- Job: hang a breaker adapter on three live flat bars and cover the copper in front of them. Datum: the bars' front plane, the middle bar's top edge, the centreline; left and right as seen from behind.
- Bars: 60 mm centres between top edges, 12 to 30 mm wide, 5 or 10 thick.
- Contacts, 16.5 mm wide, press the bars backwards 4 mm below their top edges: lowest bar 30 mm left, middle bar central, top bar 30 mm right.
- Behind each contact a sliding block, 7 mm wide and 2.1 mm right of the contact's centre, holds the bar. Its 1.7 mm tooth needs a catch 21.6 mm behind the plane. Load 120 N backwards.
- A 4 mm thick latch comes through 16.6 mm right, from 11 to 47 mm below the datum edge.
- Conductors, 14 mm wide at 30 mm pitch, lie 16.6 mm in front of the plane.
- Also to be kept in the housing: two M4 breaker nuts, their rear faces 19.8 mm in front of the plane, one 15 mm left and 53 below the datum edge, the other 15 mm right and 58 above; and the latch's release slide, 16.6 mm right, its runners' rear faces 21 mm in front. A detent spring on each block, 3 mm wide, bears in the hook's nose.
- Housing: room 89 mm wide, from 102 below to 90 above; 3.5 mm tapping screws from the front.
- 600 V, dry; 20,000 a year.

Hooks, stops and covers in one insulating piece call for a moulding, in flame-retardant PA6-GF30.

Each hook is a hollow tower, 16.2 mm wide, standing above its bar's top edge. The block's tooth pulls on a ledge 2.4 mm thick inside its back wall, so the load enters the tower and spares the nose. At the root the side walls are 2 mm thick and 10.9 mm long; taken alone, they see about 21 MPa from 120 N acting 11.9 mm off their centre. The contact window in front of the hook's nose is about 17 mm wide, a little more than the hook, so the mould's core passes through it and forms the hook's underside without a slide.

Ribs 2 mm wide stop the bars' top edges in the other lanes. Cross walls 12 mm high stand between the phases, higher than a 10 mm bar is thick. A 1.6 mm roof, set 3 mm in front of the bars, covers the conductors where they cross other phases' bars, and ribs under it hold the copper down.

Screw bosses are 8 mm across with 2.9 mm pilot holes, for threads formed by the screws.

CAD program (build123d, mm):

```python
"""Base, lying with its rear upward. The origin is in the bars' front plane, on the centreline, 7 mm below the middle bar's top edge; x runs right, y toward the top end and z backwards."""

from math import copysign, cos, radians, sqrt, tan
from build123d import *

DRAFT, WALL, PLAY, EDGE_R = 0.5, 1.6, 0.2, 0.7
BAR_PITCH = 60
LANE_PITCH, MID_WALL_Y = 30, 8
POLES = [(i * LANE_PITCH, MID_WALL_Y + i * BAR_PITCH) for i in (-1, 0, 1)]
LANES, BAYS = [(x, 0) for x, y in POLES], [(0, y) for x, y in POLES]
GROOVE_X = LANE_PITCH / 2
GROOVES = [(-GROOVE_X, 0), (GROOVE_X, 0)]
BASE_W, BASE_Y, END_DECK_W = 87, (-94.4, 96.7), 85.4
BAYS_Y = (-83.6, 86.6)
RIM_Y = (BAYS_Y[0] - WALL, BAYS_Y[1] + WALL)
RIM_X = (42, BASE_W / 2)
RIM_DIP, DIP_Y = -2, (1, 13)
LANE_W, LANE_Z, STEP_W, STEP_Z = 20.4, -3, 23.8, -7.5
GROOVE_Z, SHALLOW_GROOVE_Z = -12, -8.5
BASE_Z, ROOF_Z, DECK_T = GROOVE_Z - WALL, LANE_Z - WALL, WALL
CHANNEL_W, FENCE_TOP = LANE_W - 2 * WALL, STEP_Z - WALL
CROSS_T, CROSS_H, CROSS_CHAMFER = 1.8, 12, 3
STOP_Y, STOP_W, STOP_H, STOP_TOE_Y = -1, 2, 4, -7
DECK_Y, WINDOW_Y, WINDOW_W = -25.4, -14.2, 16.6
BRIDGE_Y, CELL_Y, TRAY_Y = -12, -70.6, -76.4
FIN_X, FIN_Y, FIN_Z = 41.3, -9.2, -0.6
BOSS_D, REST_D = 8, 7.5
DIMPLE_Y, DIMPLE_D, DIMPLE_DEPTH = 50, 6, 0.4
RESTS = [(-LANE_PITCH, 37.2), (LANE_PITCH, 37.2), (0, -29), (LANE_PITCH, -29)]
FOOT_W, FOOT_Y, FOOT_H, NOSE_Z, NOSE_R = 16.2, (-11.8, 12.3), 30, 15, 1.2
SOCKET_W, SOCKET_Y = 11.8, (-8.9, 9.7)
LEDGE_TOP = 24
LEDGE_Z, NOSE_IN_Y, CATCH_Y, JAMB_Y = 21.6, -9.7, 7.9, 1.2
OPENING_Y, NIB_X, RIB_W, RIB_Y = -7.6, 4.5, 1.5, -5.9
CORNER_X, CORNER_Y, FOOT_NOTCH_Y, FOOT_NOTCH_Z = -2.6, 6.3, (-4, 3.4), 27.5
ARROW_AT, ARROW_R, ARROW_H = (-4.1, 0.9), 2.2, 0.4
BLOCK_X = 2.1
BLOCK_W = 7
BLOCK_TOP = 26.2
CLIP_SEAT_W, CLIP_SEAT_Y, CLIP_SEAT_TOP = 4.2, -10.6, 26.6
WIDTH = 92
FRONT_Z = -25
REBATE_Z = -22
FLOOR_T = 2
FLOOR_Z, SHELF_Z = FRONT_Z + FLOOR_T, REBATE_Z + FLOOR_T
RAIL_Z = -22
HOLDS_Y, BEND_RIB_Y = (-41, -11, 19, 49), 78.2
BREAKER_Y, BREAKER_L, HOLE_PITCH = 74.5, 130, 111
NUTS = [(side * GROOVE_X, BREAKER_Y - BREAKER_L / 2 + side * HOLE_PITCH / 2) for side in (-1, 1)]
NUT_H = 3.2
NUT_HOLE = 4.5
NUT_TOP = FLOOR_Z + NUT_H + PLAY
OPEN_SCREW, OPEN_BOSS_Z, COUNTERBORE_D = (38.4, -43.2), -1, 4.4
BLIND_SCREWS = [(-GROOVE_X, -89), (-GROOVE_X, -10.7), (GROOVE_X, 48)]
HOOD_SCREWS = [(x, 91.6) for x, y in GROOVES]
PILOT_D = 2.9
COPPER_W = 14
COPPER_T = 3
COPPER_R = 3
RISER_Y = 77
CONTACT_T = 0.8
CROWN_Y = -5
CROWN_Z = 1.3
CROWN_R = 7
TIP_SLOPE = 15
COPPER_LEAVES = 3
LAP_T = COPPER_LEAVES * CONTACT_T
COPPER_Z = RAIL_Z + LAP_T
COPPER_TOP = COPPER_Z + COPPER_T
TIP_STOP_Z = CROWN_Z + CROWN_R * (1 / cos(radians(TIP_SLOPE)) - 1) - (STOP_Y + PLAY - CROWN_Y) * tan(radians(TIP_SLOPE))
LATCH_X = 16.6
LATCH_SLOT_W = 5.4
LATCH_SLOT_Y = (-48, -11.6)
LATCH_BOX_X, LATCH_BOX_Y = 21.2, (-52.2, -7.3)
LATCH_LOW_Z = -1.5
LATCH_SHAFT_Y, LIP_Z = (LATCH_BOX_Y[0] + WALL, LATCH_BOX_Y[1] - WALL), LATCH_LOW_Z - WALL
AXLE_Y = -66
FLARE = 20
FLARE_H = 2
SLIDE_T = 2
RUNNER_X = (5.8, 7.6)


def span(size, centre=0):
    return centre - size / 2, centre + size / 2


def grown(limits, by):
    return limits[0] - by, limits[1] + by


def drafted(sketch, z, at, plane=Plane.XY, angle=DRAFT):
    """A sketch extruded from z[0] to z[1] with draft; it has its size at the height 'at'."""
    with BuildPart() as body:
        extrude(plane.offset(z[0]) * sketch, z[1] - z[0], dir=plane.z_dir)
        draft(body.faces() - body.faces().filter_by(plane), plane.offset(at), copysign(angle, z[1] - z[0]))
    return body.part


def pad(x, y, z, at=0, angle=DRAFT):
    """A rectangular pad, rib or pocket."""
    with BuildSketch() as plan, Locations((sum(x) / 2, sum(y) / 2)):
        Rectangle(abs(x[1] - x[0]), abs(y[1] - y[0]))
    return drafted(plan.sketch, z, at, angle=angle)


def post(d, z, round_off=0):
    """A round boss or cored hole."""
    with BuildSketch() as plan:
        Circle(d / 2)
    with BuildPart() as body:
        add(drafted(plan.sketch, z, z[0]))
        if round_off:
            fillet(body.edges().sort_by(Axis.Z)[-1], round_off)
    return body.part


def paired(solids, about=Plane.YZ):
    return solids + [solid.mirror(about) for solid in solids]


def foot_cores():
    """The contact's window and stop, the hook's throat, the detent spring's seat and the block's shaft, all open from below."""
    across, left = span(SOCKET_W), BLOCK_X - BLOCK_W / 2 - PLAY
    below, through = (BASE_Z, LEDGE_Z), (BASE_Z, LEDGE_TOP)
    return [pad(span(WINDOW_W), (WINDOW_Y, STOP_Y), (BASE_Z, NOSE_Z), LEDGE_TOP),
            pad(span(WINDOW_W), (WINDOW_Y, JAMB_Y), (BASE_Z, TIP_STOP_Z), LEDGE_TOP),
            pad(across, (NOSE_IN_Y, STOP_Y), below, LEDGE_TOP),
            pad(span(CLIP_SEAT_W, BLOCK_X), (CLIP_SEAT_Y, STOP_Y), (BASE_Z, CLIP_SEAT_TOP), LEDGE_TOP),
            pad(across, (JAMB_Y, SOCKET_Y[1]), below, LEDGE_TOP),
            pad((across[0], CORNER_X - WALL), (CORNER_Y + WALL, SOCKET_Y[1]), (BASE_Z, BLOCK_TOP), LEDGE_TOP),
            pad((left, NIB_X), (OPENING_Y, CATCH_Y), through, LEDGE_TOP),
            pad((left, across[1]), (OPENING_Y, STOP_Y), through, LEDGE_TOP),
            pad((left, across[1]), (JAMB_Y, CATCH_Y), through, LEDGE_TOP)]


def foot():
    """A hook foot before it is cored: socket, guide rib, nib and pointer."""
    upward = (LEDGE_TOP, FOOT_H)
    with BuildPart() as body:
        add(pad(span(FOOT_W), FOOT_Y, (BASE_Z, FOOT_H)))
        fillet(body.edges().group_by(Axis.Z)[-1].sort_by(Axis.Y)[0], NOSE_R)
        fillet(body.edges() - body.edges().filter_by(Axis.X) - body.edges().group_by(Axis.Z)[0], EDGE_R)
        add(pad(span(SOCKET_W), SOCKET_Y, upward[::-1], LEDGE_TOP), mode=Mode.SUBTRACT)
        fillet(body.edges().sort_by_distance((0, SOCKET_Y[1], FOOT_H))[0], NOSE_R)
        add(pad((-FOOT_W, 0), FOOT_NOTCH_Y, (FOOT_H, FOOT_NOTCH_Z), FOOT_H), mode=Mode.SUBTRACT)
        add(pad(span(RIB_W, BLOCK_X), (SOCKET_Y[0] - 1, RIB_Y), upward, LEDGE_TOP))
        add(pad((NIB_X, SOCKET_W / 2 + 1), (STOP_Y, JAMB_Y), upward, LEDGE_TOP))
        add(pad((-SOCKET_W / 2 - 1, CORNER_X), (CORNER_Y, SOCKET_Y[1] + 1), (LEDGE_TOP, FOOT_H - NOSE_R - PLAY), LEDGE_TOP))
        with BuildSketch(Plane.XY.offset(LEDGE_TOP)), Locations(ARROW_AT):
            RegularPolygon(ARROW_R, 3)
        extrude(amount=ARROW_H)
    return body.part


def latch_slot():
    """The latch's shaft and its shorter mouth."""
    return [Pos(LATCH_X, MID_WALL_Y) * pad(span(LATCH_SLOT_W), y, (BASE_Z, top)) for y, top in ((LATCH_SHAFT_Y, LIP_Z), (LATCH_SLOT_Y, 0))]


lane, channel, skirt, full = span(LANE_W), span(CHANNEL_W), span(STEP_W - 2 * WALL), (BASE_Z, 0)
near_y, far_y = POLES[0][1], POLES[2][1]
with BuildPart() as cross_wall:
    add(pad(span(BASE_W), (0, CROSS_T), (BASE_Z, CROSS_H)))
    chamfer(cross_wall.edges().filter_by(Axis.Y).group_by(Axis.Z)[-1], CROSS_CHAMFER)
with BuildPart() as bar_stop:
    add(pad(span(STOP_W), (STOP_TOE_Y, CROSS_T / 2), (LANE_Z, 0)))
    fillet(bar_stop.edges().group_by(Axis.Z)[-1].sort_by(Axis.Y)[0], NOSE_R)
    add(pad(span(STOP_W), (STOP_Y, CROSS_T / 2), (LANE_Z, STOP_H)))
with BuildPart() as base:
    # Plate, rims and end decks
    add([pad(span(BASE_W), RIM_Y, (BASE_Z, GROOVE_Z)), *paired([pad(RIM_X, RIM_Y, full)])])
    with Locations(*BAYS[:2]):
        add(pad(span(WIDTH), DIP_Y, (0, RIM_DIP)), mode=Mode.SUBTRACT)
    end_decks = [(BASE_Y[0], BAYS_Y[0]), (BAYS_Y[1], BASE_Y[1])]
    add([pad(span(END_DECK_W), y, full) for y in end_decks])
    # Stepped lanes, cross walls and bar stops
    with Locations(*LANES):
        add([pad(lane, RIM_Y, (BASE_Z, LANE_Z)), pad(span(STEP_W), RIM_Y, (BASE_Z, STEP_Z))])
    add(paired([pad((LANE_PITCH, RIM_X[1]), RIM_Y, (BASE_Z, STEP_Z))]))
    with Locations(*BAYS):
        add(cross_wall.part)
    with Locations(*[(x, y) for x, _ in LANES for _, y in BAYS if (x, y) not in POLES]):
        add(bar_stop.part)
    # Contact decks and feet; the slits beside the outer decks have a bridge and a fin
    with Locations(*POLES):
        add([pad(lane, (DECK_Y, CROSS_T + WALL), full), foot()])
    add([pad((x, copysign(RIM_X[1], x)), (y + BRIDGE_Y, y + BRIDGE_Y + WALL), full) for x, y in POLES[::2]])
    add([pad((copysign(FIN_X, x), copysign(RIM_X[0] + PLAY, x)), (y + FIN_Y, y + WALL), (BASE_Z, FIN_Z)) for x, y in POLES[::2]])
    add(pad(span(LANE_W, LANE_PITCH), (far_y, RIM_Y[1]), full))
    # Tray and cells at the lower end
    add(pad((-RIM_X[1], -LANE_PITCH - LANE_W / 2 + PLAY), (RIM_Y[0], TRAY_Y), full))
    add(pad((LANE_W / 2 - LANE_PITCH - PLAY, STEP_W / 2 - LANE_PITCH), (RIM_Y[0], TRAY_Y), full))
    with Locations(*GROOVES):
        add([pad(span(GROOVE_X), (CELL_Y, CELL_Y + WALL), (BASE_Z, LANE_Z)), pad(span(WALL), (RIM_Y[0], CELL_Y + WALL), (BASE_Z, LANE_Z))])
    add(pad((0, LANE_PITCH), (CELL_Y, near_y + CROSS_T), (BASE_Z, SHALLOW_GROOVE_Z)))
    # Roof over the latch's neck
    add(pad((0, LANE_PITCH), (near_y + WALL, MID_WALL_Y + LATCH_SHAFT_Y[0]), (BASE_Z, LANE_Z)))
    # Dimple, bar rests, and the sleeves that keep the nuts in and take the screws' ends
    with Locations((0, DIMPLE_Y, LANE_Z - DIMPLE_DEPTH / 2)):
        Cone(DIMPLE_D / 4, DIMPLE_D / 2, DIMPLE_DEPTH, mode=Mode.SUBTRACT)
    with Locations(*RESTS):
        add(post(REST_D, (LANE_Z, 0), EDGE_R))
    with Locations(*NUTS):
        add(post(BOSS_D, (BASE_Z, NUT_TOP)))
        add(post(NUT_HOLE + PLAY, (NUT_TOP, BASE_Z)), mode=Mode.SUBTRACT)
    with Locations(NUTS[0]):
        add([post(BOSS_D, full, EDGE_R), pad(span(BOSS_D - 2 * WALL), (-BOSS_D / 2 - 1, 0), (BASE_Z, LANE_Z))])
        add(post(NUT_HOLE + PLAY, (NUT_TOP, -WALL)), mode=Mode.SUBTRACT)
    # A channel for each pole, and coring under the decks
    with Locations(*LANES):
        add([pad(channel, grown(RIM_Y, 1), (BASE_Z, ROOF_Z)), pad(skirt, grown(RIM_Y, 1), (BASE_Z, FENCE_TOP))], mode=Mode.SUBTRACT)
    add(paired([pad((LANE_PITCH, RIM_X[0]), BAYS_Y, (BASE_Z, FENCE_TOP))]), mode=Mode.SUBTRACT)
    add([pad(span(END_DECK_W - 2 * WALL), grown(y, -WALL), (BASE_Z, -DECK_T)) for y in end_decks], mode=Mode.SUBTRACT)
    add(pad(span(CHANNEL_W, LANE_PITCH), (far_y + FOOT_Y[1], RIM_Y[1] + 1), (BASE_Z, -DECK_T)), mode=Mode.SUBTRACT)
    add(pad((-RIM_X[0], -LANE_PITCH), (BAYS_Y[0], TRAY_Y - WALL), (BASE_Z, ROOF_Z)), mode=Mode.SUBTRACT)
    add(pad((0, LANE_PITCH), (CELL_Y + WALL, near_y), (BASE_Z, SHALLOW_GROOVE_Z - WALL)), mode=Mode.SUBTRACT)
    with Locations(*POLES):
        add([pad(channel, (DECK_Y + WALL, CROSS_T), (BASE_Z, -DECK_T)), *foot_cores()], mode=Mode.SUBTRACT)
    with Locations(*RESTS):
        add(post(REST_D - 2 * WALL, (ROOF_Z, -WALL)), mode=Mode.SUBTRACT)
    # Latch box, with a way for the latch's neck and a flare that leads the latch in
    with Locations(POLES[1]):
        add(pad((LANE_W / 2, LATCH_BOX_X), LATCH_BOX_Y, full))
        slot, beside = span(LATCH_SLOT_W, LATCH_X), (0, LATCH_X - LATCH_SLOT_W / 2 - WALL)
        add([pad(beside, (CROSS_T - BAR_PITCH, LATCH_SHAFT_Y[1]), (BASE_Z, ROOF_Z)),
             pad(beside, (DECK_Y + WALL, LATCH_SHAFT_Y[1]), (BASE_Z, -DECK_T)),
             pad(skirt, grown(LATCH_BOX_Y, 1), (BASE_Z, FENCE_TOP)),
             pad(slot, (LATCH_SHAFT_Y[0], LATCH_SLOT_Y[1]), (0, LATCH_LOW_Z), BASE_Z),
             pad(slot, (CROSS_T - BAR_PITCH, LATCH_SLOT_Y[0]), (BASE_Z, ROOF_Z)),
             pad(slot, (AXLE_Y, LATCH_SLOT_Y[0]), (BASE_Z, SHALLOW_GROOVE_Z - WALL)),
             pad(slot, (AXLE_Y, LATCH_SHAFT_Y[1]), (BASE_Z, BASE_Z + FLARE_H), BASE_Z + FLARE_H, FLARE)], mode=Mode.SUBTRACT)
    add(latch_slot(), mode=Mode.SUBTRACT)
    # Ribs that hold down the release slide, and each conductor along its run and at its bend
    with Locations((LATCH_X, 0)):
        add(paired([pad(RUNNER_X, (BAYS_Y[0], near_y - WALL), (FENCE_TOP, FLOOR_Z + SLIDE_T + PLAY), FENCE_TOP)]))
        add(pad(RUNNER_X, (BAYS_Y[0], near_y - WALL), (ROOF_Z, FENCE_TOP), FENCE_TOP))
    with Locations(*[(x, y) for x, start in POLES for y in HOLDS_Y if y > start]):
        add(pad(span(COPPER_W), span(WALL), (ROOF_Z, COPPER_TOP), ROOF_Z))
    with Locations(*LANES):
        bend_r = COPPER_R + COPPER_T
        on_bend = COPPER_TOP - bend_r + sqrt((bend_r + PLAY) ** 2 - (BEND_RIB_Y - RISER_Y + COPPER_R) ** 2)
        add(pad(span(COPPER_W), (BEND_RIB_Y, BEND_RIB_Y + WALL), (ROOF_Z, on_bend), ROOF_Z))
    # Screw bosses and their holes
    with Locations(OPEN_SCREW):
        add([post(BOSS_D, (STEP_Z, OPEN_BOSS_Z)), post(BOSS_D, (STEP_Z, SHELF_Z))])
        add([post(PILOT_D, (SHELF_Z, OPEN_BOSS_Z)), post(COUNTERBORE_D, (OPEN_BOSS_Z, RIM_DIP))], mode=Mode.SUBTRACT)
    with Locations(*BLIND_SCREWS):
        add([post(BOSS_D, full, EDGE_R), post(BOSS_D, (BASE_Z, SHELF_Z))])
        add(post(PILOT_D, (SHELF_Z, -WALL)), mode=Mode.SUBTRACT)
    with Locations(*HOOD_SCREWS):
        add(post(BOSS_D, (-DECK_T, BASE_Z)))
        add(post(PILOT_D, (BASE_Z, -DECK_T)), mode=Mode.SUBTRACT)

result = base.part
```
